A small lifting table has to be mounted on a slide that is narrower than it is, and this piece joins the two. The slide's top is 92 x 91 mm, with M4 threads right through its 4.76 mm, open below, on a 50.8 mm square and two 3 mm dowels that stand 4 mm high, 25.4 mm either side of the centre along the lift's length. The lift's base, 133.4 x 106.2 mm, lies on the piece. Its M4 screws come from above at 60.3 mm along and 48.5 mm across from the centre, and reach 5.65 mm below it. Two dowel holes in its underside lie at (-20, -15) and (20, 15) and go right through. An air groove runs along the middle of its underside, over the slide's dowels. Side plates 3.04 mm thick stand against the base's long sides, level with its underside. The load is 18 kg, up to 38 mm off centre both ways, plus 1.5 kg of lift. It works in vacuum, so every cap screw is drilled through; 60 a year.

The lift's screws lie outside the slide's top, so neither can be screwed straight to the other. A flat plate with two hole patterns solves that. It is milled from 6.35 mm aluminium plate, 133.4 mm long, and 112.28 mm wide so that the side plates stand over it too.

The four inner M4 screws go down into the slide. Their heads are sunk 4.35 mm, below the face on which the lift lies. The lift covers them, and their air leaves through the drilled screws and the slide's open threads. That leaves 2 mm under each head, which is enough. Tightening loads it most: it presses the 2 mm on the slide with about 2 kN. Between the 7 mm head and the 4.5 mm hole, on pi / 4 x (7² - 4.5²) = 22.6 mm², that is 89 N/mm², and 6061-T6 yields at about 270. The load at 38 mm stays inside the slide's edge and adds little: 177 x 38 / (4 x 25.4) = 66 N for each way, so at most 132 N on the far screw.

The four outer holes are M4 threads right through, which take the lift's screws and trap no air.

Dowel holes for the slide's pins are a slip fit of 3.03 mm. Those for the lift are a press fit of 2.98 mm, so their pins stay in this plate when the lift comes off. The slide closes these two holes from below, and 2.35 mm of each stays empty under its pin, where a plain pin would shut the air in. So these two pins have an air flat ground on them, 0.2 mm deep along their whole length, and the air leaves through the lift's holes. The corners are chamfered 1.5 mm.

The part in CadQuery (millimetres):

```python
"""Adapter."""

import cadquery as cq

CLEAR = {2: 2.4, 2.5: 2.9, 3: 3.4, 4: 4.5, 5: 5.5}
CBORE = {2: 4.4, 2.5: 5, 3: 6, 4: 7.5, 5: 9.5}
LEAD_IN = 0.4
DOWEL_TIGHT = 2.98
DOWEL_SLIP = 3.03
PLATE_T = 6.35
ADAPTER_SCREWS, ADAPTER_SINK, ADAPTER_DOWELS = [(x, y) for x in (-25.4, 25.4) for y in (-25.4, 25.4)], 4.35, [(-25.4, 0), (25.4, 0)]
FLANGE_L = 133.4
LIFT_IN = 106.2
SIDE_T = 3.04
FLANGE_CHAMFER = 1.5
ADAPTER_W = LIFT_IN + 2 * SIDE_T
FLANGE_SCREWS = [(x, y) for x in (-60.3, 60.3) for y in (-48.5, 48.5)]
LIFT_DOWELS = [(-20, -15), (20, 15)]


def seat(places, d):
    """A reamed or bored hole with its lead-in."""
    return places.cskHole(d, d + 2 * LEAD_IN, 90)


plate = (
    cq.Workplane("XY")
    .box(FLANGE_L, ADAPTER_W, PLATE_T, centered=(True, True, False))
    .edges("|Z")
    .chamfer(FLANGE_CHAMFER)
    .faces(">Z")
    .workplane(origin=(0, 0, 0))
    .pushPoints(ADAPTER_SCREWS)
    .cboreHole(CLEAR[4], CBORE[4], ADAPTER_SINK)
    .pushPoints(FLANGE_SCREWS)
    .hole(4)
)
# the slide closes these from below: their pins have an air flat
plate = seat(plate.faces(">Z").workplane(origin=(0, 0, 0)).pushPoints(LIFT_DOWELS), DOWEL_TIGHT)
plate = seat(plate.faces("<Z").workplane(origin=(0, 0, 0)).pushPoints(ADAPTER_DOWELS), DOWEL_SLIP)

result = plate
```
